- Lies between three servo drives and the steel shelf that they stand on, and helps to cool them.
- Drives: feet 140 × 78 mm, side by side at 88 mm pitch. Each has two holes for M5, 128 mm apart on its long centreline.
- Two of the drives feed 750 W motors and one a 400 W motor. They rarely work at full load together, so one may be hot while the next is cool.
- Shelf: rolled steel, 15 mm thick, painted, with M5 threads under the drives' holes.
- Flat room on the shelf: 151 mm along the drives and 280 mm across them.
- Height is short above the drives; add no more than 5 mm.
- Body open only underneath, up to 40 °C outside. 200 a year.

Heat leaves the drives through their feet. The shelf is thick enough to carry much of it sideways by itself, but still stays warmest below a hot drive. A sheet of aluminium, with nearly three times steel's conductivity, spreads that heat under the cooler neighbours and into more of the shelf.

5052 sheet, 3 mm thick, does this within the height allowed. With 3 mm at 138 W/(m K) on 15 mm at about 50, it adds some 55% to what the shelf carries sideways alone. It is laser-cut and tumbled, so that no burr holds it off the shelf or the drives.

It measures 146 × 270 mm. The three feet together cover 140 × 254 mm, so every foot lies fully on metal, and the sheet still fits the flat room.

Six 5.5 mm holes match the drives' feet. The same M5 screws pass through drive and sheet into the shelf and clamp all three together, so the sheet needs no fixing of its own. The corners are rounded to 8 mm.

The model, in build123d:

```python
"""Drive tray. Spreads the drives' heat into the shelf."""

from build123d import *

TRAY_T = 3
DRIVE_YS = (-88, 0, 88)
DRIVE_TRAY_L = 146
DRIVE_TRAY_W = 270
EAR = 12
UNITS = {
    "Main contactor": (50, 56, 62, [(-14, -12, 10), (14, -12, 10), (0, 17, 4)]),
    "Charge contactor": (50, 56, 62, [(-14, -16, 8), (14, -16, 8), (0, 0, 8), (-12, 17, 5)]),
    "Distribution block": (110, 60, 40, [(-44, 14, 8), (-22, 14, 10), (2, 14, 10), (26, 14, 6), (-44, -16, 8), (-26, -16, 8), (44, -16, 8), (-3, -16, 13),
                                         (20, -16, 13)]),
    "Converter": (110, 60, 42, [(40, -15, 6), (-40, -15, 5), (-40, 15, 6)]),
    "Safety controller": (90, 70, 85, [(-30, -20, 5), (0, -20, 5), (30, -20, 5), (-25, 18, 11), (25, 18, 11), (0, 18, 5)]),
    "Computer": (110, 160, 55, [(-35, -60, 5), (-10, -60, 5), (15, -60, 5), (40, -60, 5), (-35, 55, 5)]),
    "Radio": (80, 56, 30, [(25, 12, 5), (-25, -14, 3), (0, -14, 3)]),
    "Servo drive": (116, 78, 29, [(42, -14, 13), (42, 14, 13), (15, -18, 5), (15, 18, 5), (-22, -16, 8), (-22, 16, 6)]),
    "Junction box": (76, 110, 30, [(x, y, 5) for x in (-5, 12, 29) for y in (-44, -22, 22, 44)] + [(-26, 0, 11)]),
}


def ears(unit, x=0, y=0):
    return [(x + side * (UNITS[unit][0] + EAR) / 2, y) for side in (-1, 1)]


CLEAR = {3: 3.4, 4: 4.5, 5: 5.5, 6: 6.6, 8: 9, 10: 11, 12: 13.5, 16: 17}
DRIVE_SCREWS = [p for y in DRIVE_YS for p in ears("Servo drive", 0, y)]


def circles(d, points):
    with Locations(*points):
        Circle(d / 2, mode=Mode.SUBTRACT)


with BuildPart() as part:
    with BuildSketch():
        RectangleRounded(DRIVE_TRAY_L, DRIVE_TRAY_W, 8)
        circles(CLEAR[5], DRIVE_SCREWS)
    extrude(amount=TRAY_T)

result = part.part
```
